Two lip seals sit one behind the other on a 20 mm propeller shaft, with grease between them. The outer seal, 20 x 40 x 7 mm, lies in a 40 mm bore that is 12 mm deep. The bore's floor is only a narrow ledge round a 35 mm hole, whose edge is broken to 36 mm. The inner seal lies in that hole, 2 mm below the ledge. Sea water at 2.01 MPa pushes the seal toward that ledge. Design the piece that supports it, so that neither its heel is forced in along the shaft nor the inner seal loaded. It may meet salt water if the seal leaks.

The ledge alone would hold only the seal's rim. A flat ring between them carries the rest of the heel and passes the thrust, 2.01 × π/4 × (40² − 20²) = 1,890 N, to the ledge. About 230 mm² of contact there gives 8 MPa, easy for the aluminium or steel of any housing.

The bore is 20.5 mm, which leaves 0.25 mm round the shaft: too little for the rubber to creep into, and enough for the shaft to run free. The outside is 39.9 mm, so the ring drops in by hand.

At 3 mm thick it leaves the seal 2 mm below the mouth of the bore. It is turned from 316 stainless, as it may stand in salt water.

CAD program (FreeCAD, mm):

```python
"""Seal spacer."""

import FreeCAD as App
import Part
from FreeCAD import Vector

SEAL = (20, 35, 7)
OUTER_SEAL = (20, 40, 7)
SEAL_SPACER = 3
SHAFT_HOLE = SEAL[0] + 0.5  # the spacer's bore, 0.25 clear of the shaft all round, so that it backs the seal's whole heel

bore, d, length = SHAFT_HOLE, OUTER_SEAL[1] - 0.1, SEAL_SPACER
ring = Part.makeCylinder(d / 2, length).cut(Part.makeCylinder(bore / 2, length))

result = ring
Part.show(result)
```
